Top half of a dart-firing toy turret. x runs across, y back, z up from the barrel's axis; y = 0 lies 50 mm ahead of the yaw axis.

- Lower shell: joint at z −3; 2.6 mm screws from below at (±47, −4), (±47, 74), (±13.5, 117).
- Dart drum: axis at z 33.5, from y −8 to 70.5. Radius 42.5, and 47.8 at y 23.5 to 25.
- The drum hangs on a 5 mm steel axle, pushed forward to y −30. Shots load it with 1.3 N m.
- Side pods: feet on a surface at z 13, screws at (±45.8, −28) and (±45.8, 8).
- An air cylinder, 21.8 mm across, slides on the barrel's axis between y 70 and 105. Its flange, 29 mm wide and 12 mm high, rests at y 86 to 88.
- Muzzle: fits a 22 mm octagonal barrel ending near y −98.
- Spring guide in the tail wall at y 137.5: 6 mm spigot, 14 mm flange. Two prongs of the lower shell stand in that wall beside the spigot, at x ±3 to ±7 and up to z 7.
- 50 N down on the muzzle.
- Armoured look; 50,000 a year.

One ABS moulding with 2 mm walls takes the whole top, from barrel to tail, so a single piece holds the drum's axle and guides the top of the cylinder. It draws upward from the joint. Slides form only the axle's seat and the dimples in the cheeks.

The drum sinks through a window in the roof, widened where its largest radius passes. Its axle is held at one end only, in a hollow spine. The spine's rear wall and three ribs further forward share the hole, which is 4.96 mm for a press fit. The 1.3 N m makes a couple of about 80 N over 16 mm, or 8 MPa on the wall. A solid spine would sink and warp.

Two saddles guide the cylinder with 0.15 to 0.3 mm to spare. Six bosses of 5.4 mm take the shell's screws from below, where they don't show. Four more under the roof hold the pods.

Stepped cheeks, domes and ribs on the sides give the armoured look, and all draw in the same pull.

CAD program (build123d, mm):

```python
"""Turret upper shell."""

import functools
import math
from build123d import *

WALL, DRAFT, PIN_DRAFT, RIB = 2.0, 1.0, 0.6, 1.4
SCREW_L = 8
PILOT_D = 2.2
BOSS_D = 5.4
SPLIT = -3
HULL_TOP = 13
HULL_PLAN = [(53.8, -48, 10), (61, -12), (61, 82, 17)]
HULL_FRONT = [(70, -20), (70, -6), (61.5, 2), (50, HULL_TOP)]
HULL_SIDE = [(-60, -20), (95, -20), (84, -5), (77, 20), (-39, 20), (-50, -2)]
BLISTER_PLAN, BLISTER_RIBS = [(56, 16), (67.5, 28), (67.5, 60), (56, 72)], (30, 36.5, 43, 49.5, 56)
CHEEK_PLAN = [(20.5, -67), (37.5, -67), (42, -62), (42, -36), (20.5, -36)]
CHEEK_SIDE = [(-75, -10), (-10, -10), (-10, 22), (-50, 22), (-63, 19), (-67.5, 11), (-75, 11)]
MANTLET_PLAN = [(12.5, -66), (26, -55), (26, -36)]
POD_FAIRING = [(33, -41), (49.6, -41), (49.6, -33.5), (33, -33.5)]
STEP_PLAN, STEP_SIDE = [(17.5, -53), (35, -53), (35, -30), (17.5, -30)], [(-60, -10), (-10, -10), (-10, 33.5), (-43.5, 33.5), (-48, 25.5), (-60, 24)]
BROW_PLAN, BROW_TOP = [(12.5, -46), (17, -41), (36, -39), (36, -19)], 35
DOME_AT = (22.3, -30.5)
BARREL_AF = 22
MUZZLE_Y = -101.5
TAIL_STEP, TAIL_END, BARREL_COLLAR_Y = 105, 139.5, -72
TAIL_SECTION = [(12, -20), (18.8, -11), (19, SPLIT), (18.8, 4), (13, 13.5)]
TAIL_COVER_SIDE = [(78, 0), (145, 0), (145, 13), (113, 19), (108, 23), (81, 23), (78, 15)]
TURRET_SCREWS = [(side * x, y) for x, y in ((47, -4), (47, 74), (13.5, 117)) for side in (1, -1)]
POD_SCREWS = [(45.8, -28), (45.8, 8)]
DRUM_PITCH_R = 33.5
FIN_Y = 23.5
DRUM_BACK = 68.5
SPINE_Y = -8
DRUM_AXLE_D = 5
DRUM_AXLE_Y = -30
CYLINDER_R = 10.9
CYLINDER_FLANGE_Y = 86
CYLINDER_SLIDE = 0.9
CYLINDER_TAKE_UP = 0.4
GUIDE_FLANGE_R = 7
GUIDE_SPIGOT_R = 3


def tan(degrees):
    return math.tan(math.radians(degrees))


def mirrored(half):
    """A whole outline from its +x half."""
    return [*half, *[(-x, *rest) for x, *rest in reversed(half) if x]]


def oblong(x0, x1, y0, y1):
    return [(x0, y0), (x1, y0), (x1, y1), (x0, y1)]


def centred(w, h, at=(0, 0)):
    return oblong(at[0] - w / 2, at[0] + w / 2, at[1] - h / 2, at[1] + h / 2)


def inset(points, by):
    """The outline moved inward, side by side. A third number is a corner's radius."""
    corners = [Vector(p[:2]) for p in points]
    way = math.copysign(1, sum(a.cross(b).Z for a, b in zip(corners, corners[1:] + corners[:1])))
    normals = [Vector(0, 0, way).cross(b - a).normalized() for a, b in zip(corners, corners[1:] + corners[:1])]
    moved = [p + (m + n) * (by / (1 + m.dot(n))) for p, m, n in zip(corners, normals[-1:] + normals, normals)]
    return [(p.X, p.Y, *[r - by for r in point[2:]]) for p, point in zip(moved, points)]


def outline(points, z=0):
    corners, arcs, ends = [Vector(*p[:2], z) for p in points], [], []
    for before, corner, after, point in zip(corners[-1:] + corners, corners, corners[1:] + corners[:1], points):
        back, on, r = (before - corner).normalized(), (after - corner).normalized(), sum(point[2:])
        half = back.get_angle(on) / 2
        ends.append((corner + back * (r / tan(half)), corner + on * (r / tan(half))))
        arcs.append([Edge.make_tangent_arc(ends[-1][0], -back, ends[-1][1])] if r else [])
    return Wire([edge for arc, a, b in zip(arcs, ends, ends[1:] + ends[:1]) for edge in (*arc, Edge.make_line(a[1], b[0]))])


def stack(*levels):
    """A faceted body through outlines, each given as (z, points)."""
    return Solid.make_loft([outline(points, z) for z, points in levels], ruled=True)


def block(plan, z0, z1, wall=0, edge=0, draft=DRAFT):
    """A plan drawn from z0 to z1 with draft, its far edge chamfered; with a wall, the room inside it."""
    way = math.copysign(1, z1 - z0)
    top, edge = z1 - way * wall, max(edge - 0.6 * wall, 0)
    heights = [(z0, 0), (top - way * edge, 0), (top, edge)] if edge else [(z0, 0), (top, 0)]
    return stack(*[(z, inset(plan, wall + abs(z - z0) * tan(draft) + more)) for z, more in heights])


def across(side, x0=-100, x1=100, wall=0):
    """A side outline (y, z) drawn along x."""
    return Solid.extrude(Face(Wire.make_polygon([(x0, y, z) for y, z in inset(side, wall)])), (x1 - x0, 0, 0))


def along(front, y0=-150, y1=150, wall=0):
    """A front outline (x, z) drawn along y."""
    return Solid.extrude(Face(Wire.make_polygon([(x, y0, z) for x, z in inset(front, wall)])), (0, y1 - y0, 0))


def post(d, z0, z1, at=(0, 0), draft=PIN_DRAFT):
    """A round of diameter d at z0 that narrows toward z1."""
    plane, height = Plane((*at, z0), x_dir=(1, 0, 0), z_dir=(0, 0, z1 - z0)), abs(z1 - z0)
    return Solid.make_cone(d / 2, d / 2 - height * tan(draft), height, plane) if draft else Solid.make_cylinder(d / 2, height, plane)


def rod(d, z0, z1, at=(0, 0)):
    return post(d, z0, z1, at, 0)


def turned(profile):
    """A profile (r, z) revolved about z."""
    return Solid.revolve(Face(Wire.make_polygon([(r, 0, z) for r, z in profile])), 360, Axis.Z)


def rib(x0, x1, y0, y1, tip, root):
    """A rib or pad with this plan at its tip, growing toward its root."""
    return block(oblong(x0, x1, y0, y1), tip, root, draft=-PIN_DRAFT)


def bore(d, z0, z1, at=(0, 0), lead=0.3, draft=0):
    """A hole from its mouth at z0, with a lead-in."""
    way = math.copysign(lead, z1 - z0)
    return turned([(0, z0), (d / 2 + lead, z0), (d / 2, z0 + way), (d / 2 - abs(z1 - z0) * tan(draft), z1), (0, z1)]).moved(Pos(*at))


def boss(at, face, root):
    return post(BOSS_D, face, root, at, -PIN_DRAFT)


def pilot(at, face, end):
    return bore(PILOT_D, face, end, at, draft=PIN_DRAFT)


def within(skin, features):
    """Bosses and ribs, trimmed to a shell's skin."""
    return [solid for feature in features for solid in (feature & skin).solids()]


def both_sides(features):
    return [*features, *[feature.mirror(Plane.YZ) for feature in features]]


BORE_AXIS = Plane((0, 0, 0), x_dir=(1, 0, 0), z_dir=(0, 1, 0))  # z runs back along the barrel, y down


def barrel_section():
    half, corner = BARREL_AF / 2, BARREL_AF / 2 * tan(22.5)
    return mirrored([(corner, -half), (half - 0.05, -corner), (half, SPLIT), (half - 0.15, corner), (corner, half)])


def turret_ends(top, wall):
    """Barrel and tail, from the split up or down."""
    barrel = along(barrel_section(), wall=wall) & block(oblong(-20, 20, MUZZLE_Y + 3 - 3 * wall, -50), SPLIT, top, wall)
    return [barrel, along(mirrored(TAIL_SECTION), wall=wall) & block(oblong(-30, 30, 60, TAIL_END), SPLIT, top, wall)]


def dome(wall):
    profile = [(-3, 25), (9.8, 25), (9.5, 38), (7, 39.8), (6.8, 43), (5, 45.4), (-3, 45.4)]
    return turned([(max(r, 0), z) for r, z in inset(profile, wall)]).moved(Pos(*DOME_AT))


@functools.cache
def turret_upper_skin(wall=0):
    with BuildPart() as skin:
        add(block(mirrored(HULL_PLAN), SPLIT, 25, wall) & along(mirrored(HULL_FRONT), wall=wall) & across(HULL_SIDE, wall=wall))
        add([block(mirrored(BLISTER_PLAN), SPLIT, 5, wall, 4), *turret_ends(30, wall)])
        add(block(oblong(-13.5, 13.5, 76, TAIL_END - 2), 5, 30, wall) & across(TAIL_COVER_SIDE, wall=wall) & along(mirrored([(20, -5), (20, 13), (6, 27)]), wall=wall))
        add([block(mirrored(MANTLET_PLAN), SPLIT, 14.5, wall, 4), block(oblong(-7, 7, -88.5, -60), 3, 16, wall, 3)])
        add([block(mirrored(BROW_PLAN), 5, BROW_TOP, wall, 1.5), block(oblong(-6, 6, -40, SPINE_Y + 0.5), 5, DRUM_PITCH_R + 5.2, wall, 1.5)])
        add(both_sides([block(CHEEK_PLAN, SPLIT, 30, wall) & across(CHEEK_SIDE, wall=wall), block(STEP_PLAN, 10, 40, wall) & across(STEP_SIDE, wall=wall), dome(wall)]))
        add(both_sides([block(POD_FAIRING, 5, 26, wall, 2)]))
    return skin.part


def turret_sleeves(top):
    """The collar at the barrel's root and the wider end of the tail, from the split up or down."""
    return [along(barrel_section(), wall=-0.8) & block(oblong(-20, 20, BARREL_COLLAR_Y, -55), SPLIT, top),
            along(mirrored(TAIL_SECTION), wall=-0.5) & block(oblong(-30, 30, TAIL_STEP, TAIL_END), SPLIT, top)]


def blister_ribs(top):
    return both_sides([block(oblong(62, 68.8, y - 1.6, y + 1.6), SPLIT, top, draft=3) & along(mirrored([(69, SPLIT), (68.8, top / 2 + SPLIT / 2), (64.5, top), (0, top)])) for y in BLISTER_RIBS])


def cylinder_saddles(root, rear_stop):
    """The cylinder slides in them; its flange lies between the first two."""
    places = [CYLINDER_FLANGE_Y - CYLINDER_TAKE_UP - RIB, *([CYLINDER_FLANGE_Y + WALL + CYLINDER_SLIDE + 0.04] if rear_stop else []), 101]
    return [rib(-18, 18, y, y + RIB, SPLIT, root) for y in places]


def guide_fork(gap=0):
    """The lower shell's two prongs, between which the spring's guide stands before the turret is closed; with a gap, the room for them in this shell's tail wall."""
    return both_sides([block(oblong(GUIDE_SPIGOT_R + 0.05 - gap, GUIDE_FLANGE_R + gap, TAIL_END - WALL - 5 * gap, TAIL_END + 5 * gap), SPLIT, GUIDE_FLANGE_R + gap)])


def cheek_dimples():
    front = CHEEK_PLAN[0][1]
    return both_sides([BORE_AXIS * post(5.6, front - 0.3, front + 1.1, (x, -1.5), 20) for x in (25, 33.5)])


def drum_axle_hole(end=SPINE_Y + 1):
    return BORE_AXIS * rod(DRUM_AXLE_D - 0.04, DRUM_AXLE_Y, end, (0, -DRUM_PITCH_R))


def drum_window():
    return block(mirrored([(39.5, SPINE_Y + 0.6), (39.5, FIN_Y - 2.5), (44.5, FIN_Y - 2.5), (44.5, FIN_Y + 4), (39.5, FIN_Y + 4), (39.5, DRUM_BACK + 3)]), HULL_TOP - 3, HULL_TOP + 0.5, draft=0)


pod_screws, saddle_r = [(way * x, y) for x, y in POD_SCREWS for way in (1, -1)], CYLINDER_R + 0.15
with BuildPart() as shell:
    add([turret_upper_skin(), *turret_sleeves(30), *blister_ribs(4.5)])
    add(both_sides([block(oblong(20.2, 32.3, -48.8, -44.3), 24, 32.4, draft=8) & across(STEP_SIDE, wall=-0.8)]))
    add([block(centred(5, 3, (x, -45.3)), 13, BROW_TOP - 1.5) for x in (-9.3, -3.1, 3.1, 9.3)])
    add(both_sides([block(oblong(11, 15.6, y - 1.6, y + 1.6), 7, 17.5, edge=1.2) for y in (88, 95, 102, 109)]))
    add(both_sides([*[post(5, 18, 22.6, (x, -57.5), 15) for x in (26.5, 35)], *[block(centred(2.5, 2, (5, y)), 12, 16.2, edge=0.5) for y in (-82, -74)]]))
    add(both_sides([post(5.4, 30, 36.2, (26, -43), 4), post(6, 45, 46.3, DOME_AT, 30)]))
    add([block(centred(9, 3, (0, y)), 12, z, edge=0.8) for y, z in ((119, 19), (128, 17.2))])
    add(both_sides([block(oblong(50, 59, 28, 62), 2, 12, edge=1) & along(mirrored(HULL_FRONT), wall=-0.9)]))
    add([turret_upper_skin(WALL), drum_window(), *cheek_dimples()], mode=Mode.SUBTRACT)
    # Bosses, saddles and the seats of the drum's axle and the spring's guide
    add(within(turret_upper_skin(1), [*[boss(at, SPLIT, 20 if abs(at[0]) < 20 else HULL_TOP) for at in TURRET_SCREWS], *[boss(at, HULL_TOP - SCREW_L, HULL_TOP) for at in pod_screws],
                                      *cylinder_saddles(25, False),
                                      *[rib(-6, 6, DRUM_AXLE_Y + y, DRUM_AXLE_Y + y + 1.8, DRUM_PITCH_R - 5, 40) for y in (-1.2, 2.4, 6)]]))
    add([*[pilot(at, SPLIT, 5 if abs(at[0]) < 20 else HULL_TOP - WALL) for at in TURRET_SCREWS], *[pilot(at, HULL_TOP, HULL_TOP - SCREW_L) for at in pod_screws]], mode=Mode.SUBTRACT)
    add([BORE_AXIS * rod(2 * saddle_r, 80, 104), block(oblong(-saddle_r, saddle_r, 80, 104), 0, SPLIT, draft=-DRAFT)], mode=Mode.SUBTRACT)
    add([drum_axle_hole(), *guide_fork(0.1), block(centred(GUIDE_FLANGE_R, 2 * WALL, (0, TAIL_END - 1)), SPLIT, GUIDE_SPIGOT_R + 0.05)], mode=Mode.SUBTRACT)

result = shell.part
```
